- 240,000 a year, UL 94 V-0: the carrier that holds eight spring contacts in an RJ45 outlet and places them on the circuit board.
- Datum: board surface under the middle of the outlet's face (x, y back, z up).
- Contacts at the front: 0.45 mm wide, pitch 1.02, toes between y 4 and 7, free to move down. The plug passes above z 3.3.
- Contact legs, 1.2 x 0.45 mm, are pressed in from above. They stand at y 15.7 (x 3.57, 0.51, -2.55), y 16.8 (x ±1.53) and y 17.9 (x 2.55, -0.51, -3.57).
- The housing receives it from behind: trench 9.4 wide from y 2.4; grooves 12.6 wide at z 0.9 to 2.3; rear room 13.3 wide from y 12.2 to 19.3. Two side windows, out to x ±6.9, have catching faces at y 4.5.
- Board 1.6 mm thick, with two 2.4 mm holes to locate the carrier, at x ±5.2, y 13.8. Plug forces pass through the carrier into it.

Narrow slots, tight sockets and a snap in one small piece call for moulded PA6 V0, whose toughness suits the snap arms.

The front is a comb up to z 3.2, just under the plug. Its 0.56 mm slots give each contact 0.11 mm of side play and leave 0.46 mm webs. They go right through, so a toe can move down freely.

At the rear, eight sockets 1.16 mm wide grip the 1.2 mm legs through a bed 1.8 mm thick.

Wings run in the housing's grooves with 0.1 mm of play a side. Each ends in an arm 1 mm thick with a barb that must bend in by 0.35 mm. Over the 5.6 mm from root to barb the strain is 1.5 x 1 x 0.35 / 5.6² = 1.7%, easy for this plastic.

Two 2.2 mm posts locate the carrier in the board and pass plug forces into it. Their tips show 1.2 mm below the board, so a pallet should cover them during wave soldering.

CAD program (CadQuery, mm):

```python
"""Contact insert."""

import cadquery as cq

PLATE_T = 1.5
WINDOW_Z = 18.7
STANDOFF_L = 8
BOARD_T = 1.6
BOARD_Z = PLATE_T + STANDOFF_L
BOARD_TOP = BOARD_Z + BOARD_T
TAIL_L = 2.8
JACK_H = 13
SHIELD_T = 0.2
JACK_D = 19.5
JACK_Z = WINDOW_Z - JACK_H / 2 - BOARD_TOP
CATCH_Y = 2.4
NOSE_Y = 11
PLUG_Z = JACK_Z + 2.2
WALL = 1.2
TRENCH_W = 9.4
BACK_Y = NOSE_Y + WALL
GROOVE_W, BARB_Y, BARB, PLAY = 12.6, 4.5, 0.45, 0.1
BED_H, WING_Z, WING_H, WING_Y, ARM_W, HEAD_W = 1.8, 1, 1.2, 10, 1, 12.9
COMB_Y, COMB_L, COMB_SLOT, COMB_H = 3.6, 3.4, 0.56, PLUG_Z - PLAY  # it guides the contacts' toes
POST_D, POST_XY = 2.2, [(-5.2, 13.8), (5.2, 13.8)]
GRIP = 0.04
CONTACT_PITCH = 1.02
CONTACT_T = 0.45
LEG_Y = 16.8
LEG_STEP = 1.1
SHORT, MIDDLE, LONG = 1, 0, -1  # a short contact crosses over to +x, a long one under to -x
KINDS = [LONG, SHORT, MIDDLE, LONG, SHORT, MIDDLE, LONG, SHORT]  # contacts 1 to 8
CONTACT_X = [(3.5 - i) * CONTACT_PITCH for i in range(8)]
TAIL_XY = [(x + kind * CONTACT_PITCH, LEG_Y - kind * LEG_STEP) for x, kind in zip(CONTACT_X, KINDS)]
SHOULDER_W = 1.2  # a forked punch presses on the leg's shoulders
START = (True, False, False)

nose, rear, x = CATCH_Y + 0.2, JACK_D - 2 * SHIELD_T, GROOVE_W / 2 - PLAY

bed = cq.Workplane("XY", origin=(0, nose, 0)).box(TRENCH_W - 2 * PLAY, BACK_Y - nose, BED_H, centered=START)
comb = cq.Workplane("XY", origin=(0, nose, 0)).box(
    TRENCH_W - 2 * PLAY, COMB_Y + COMB_L - nose, COMB_H, centered=START
)
head = cq.Workplane("XY", origin=(0, BACK_Y, 0)).box(HEAD_W, rear - BACK_Y, BED_H, centered=START)

# wings with barbed spring arms
wings = (
    cq.Workplane("XY", origin=(0, 0, WING_Z))
    .polyline([(0, WING_Y), (x - ARM_W, WING_Y), (x - ARM_W, nose), (x - 0.1, nose), (x + BARB, BARB_Y - 0.4),
               (x + BARB, BARB_Y - PLAY), (x, BARB_Y - PLAY), (x, BACK_Y), (0, BACK_Y)])
    .close()
    .extrude(WING_H)
    .mirror("YZ", union=True)
)
posts = cq.Workplane("XY").pushPoints(POST_XY).circle(POST_D / 2).extrude(-TAIL_L)
slots = (
    cq.Workplane("XY")
    .pushPoints([(slot_x, COMB_Y + COMB_L / 2) for slot_x in CONTACT_X])
    .rect(COMB_SLOT, COMB_L)
    .extrude(COMB_H)
)
# a tight socket for each contact's leg
sockets = cq.Workplane("XY").pushPoints(TAIL_XY).rect(SHOULDER_W - GRIP, CONTACT_T).extrude(BED_H)

insert = (
    bed.union(comb)
    .union(head)
    .union(wings)
    .union(posts)
    .faces("<Z").edges().chamfer(0.4)
    .cut(slots)
    .cut(sockets)
)

result = insert
```
